An air-operated valve has two stacked pistons. This one carries the closing force down to a button and adds lift of its own. Heights are from the button's top when shut.

- Guide: 6.0 mm bore from 6.8 to 17.1 mm, widening as a funnel to 8.4 mm at 19.2 mm. Air must not pass down it.
- Cylinder: 23 mm bore, floor at 19.2 mm, straight to 23.6 mm.
- Fixed divider: underside at 24.6 mm, with a 6.0 mm bore and its own O-ring at 26.4 mm.
- Upper piston: underside at 28.8 mm, with a 4 mm recess 1.6 mm deep. A shim ring, 4 × 8 mm and 0.1 to 0.3 mm thick, goes between and needs centring.
- Pilot air, 4.1 to 5.5 bar, arrives at the upper piston and must reach this cylinder's floor.
- Closing force 228 N; travel 0.4 mm.
- 3,000 a year; -10 to 80 °C.

Stem, disc and rod are one piece, turned from 6061-T6 bar.

Stem and rod are 5.94 mm, with 0.06 mm of play in their bores. The disc is 22.9 mm across and 3.6 mm thick, enough for a 2 mm groove between two 0.8 mm lands. It starts 0.6 mm above the cylinder floor, so the piston never bottoms before the valve shuts.

For 1.5 mm O-rings the groove roots are 20.36 mm on the disc, a 12% squeeze, and 3.5 mm on the stem, a 17% squeeze. The stem's root is the weakest section: 228 N on 9.6 mm² is 24 MPa.

Air comes down a 1.6 mm bore in the rod and out through a cross hole into the funnel, above the stem's seal. The rod ends in a shoulder for the shim, and a 3.8 mm tip centres it. Below the shoulder the rod tapers, so it enters the divider's O-ring without cutting it.

CAD program (OpenSCAD, mm):

```openscad
// Lower piston.

$fn = 96;
EPS = 0.01;

EDGE = 0.2;
LEAD_L = 1;  // lead-in for an O-ring: length and change of diameter
LEAD_D = 0.6;
PLAY = 0.1;  // off the disc
ROD_PLAY = 0.06;  // off stem and rod
BODY_H = 21.1;
LEDGE_Z = 11.4;
SEAT_H = 2.4;
LAND_ID = 5.2;
LAND_RISE = 0.1;
SEAT_AT = LEDGE_Z + LAND_RISE - SEAT_H;
FOILS = 2;
FOIL_T = 0.08;
RING_H = 3;
BUTTON_H = 4;
CROWN_R = 40;
RING_AT = LEDGE_Z + FOILS * FOIL_T;
BUTTON_AT = SEAT_AT + SEAT_H + FOILS * FOIL_T - round(100 * LAND_ID * LAND_ID / 8 / CROWN_R) / 100;
PISTON_GLAND = 1.32;
GLAND = 1.25;
GROOVE_W = 2;
LAND = 0.8;
DISC_T = GROOVE_W + 2 * LAND;
JOINT_GAP = 0.8;
NECK_L = 10.6;
FLANGE_T = 2.3;
LOWER_BORE = 23;
LOWER_BORE_L = 5.4;
ROD_BORE = 6;
BASE_AT = RING_AT + RING_H;
NECK_Z = BODY_H + JOINT_GAP - BASE_AT;
FLANGE_Z = NECK_Z + NECK_L;
FLOOR_Z = FLANGE_Z + FLANGE_T;
BASE_H = FLOOR_Z + LOWER_BORE_L;
DIVIDER_AT = BASE_AT + BASE_H;
AIR_GAP = 0.6;
AIR_D = 1.6;
SHIM_ID = 4;
SHIM_T = 0.15;
TIP_D = SHIM_ID - 0.2;
TIP_L = 1.2;
ROD_D = ROD_BORE - ROD_PLAY;
LOWER_D = LOWER_BORE - PLAY;
STEM_AT = BUTTON_AT + BUTTON_H;
UPPER_AT = DIVIDER_AT + DISC_T + AIR_GAP;
STEM_L = BASE_AT + FLOOR_Z + AIR_GAP - STEM_AT;
SHIM_Z = UPPER_AT - SHIM_T - STEM_AT;
LOWER_H = SHIM_Z + TIP_L;
CROSS_Z = STEM_L - 1.2;
STEM_SEAL_Z = STEM_L - 6.5;
AIR_L = LOWER_H - CROSS_Z + AIR_D / 2;
LOWER_ROOT = LOWER_BORE - 2 * PISTON_GLAND;
STEM_ROOT = ROD_BORE - 2 * GLAND;

// One diameter with a chamfer at each end, as [diameter, z].
function band(d, low, high, first = EDGE, last = EDGE) = concat(
    first > 0 ? [[d - 2 * first, low]] : [],
    [[d, low + first], [d, high - last]],
    last > 0 ? [[d - 2 * last, high]] : []
);

STEM = band(ROD_D, 0, STEM_L, EDGE, 0);
LOWER_DISC = band(LOWER_D, STEM_L, STEM_L + DISC_T);
ROD = concat(
    [[ROD_D, STEM_L + DISC_T], [ROD_D, SHIM_Z - LEAD_L], [ROD_D - LEAD_D, SHIM_Z]],
    band(TIP_D, SHIM_Z, LOWER_H, 0)
);

// Revolves an outline of [diameter, z] points, closed along the axis.
module turned(outline) {
    rotate_extrude()
        polygon(concat(
            [[0, outline[0][1]]],
            [for (p = outline) [p[0] / 2, p[1]]],
            [[0, outline[len(outline) - 1][1]]]
        ));
}

// A square groove's cutter, centred on z.
module groove(outer, inner, z, width = GROOVE_W) {
    rotate_extrude()
        translate([inner / 2, z - width / 2])
            square([(outer - inner) / 2, width]);
}

// A hole's cutter along +z, with the drill's 118 degree point.
module drilled(d, depth) {
    rotate_extrude()
        polygon([[0, -EPS], [d / 2, -EPS], [d / 2, depth], [0, depth + 0.3 * d]]);
}

difference() {
    turned(concat(STEM, LOWER_DISC, ROD));
    groove(ROD_BORE, STEM_ROOT, STEM_SEAL_Z);
    groove(LOWER_BORE, LOWER_ROOT, STEM_L + DISC_T / 2);
    // The bore and cross hole let air under the piston
    translate([0, 0, LOWER_H])
        rotate([180, 0, 0])
            drilled(AIR_D, AIR_L);
    translate([-ROD_BORE / 2, 0, CROSS_Z])
        rotate([0, 90, 0])
            drilled(AIR_D, ROD_BORE + 0.5);
}
```
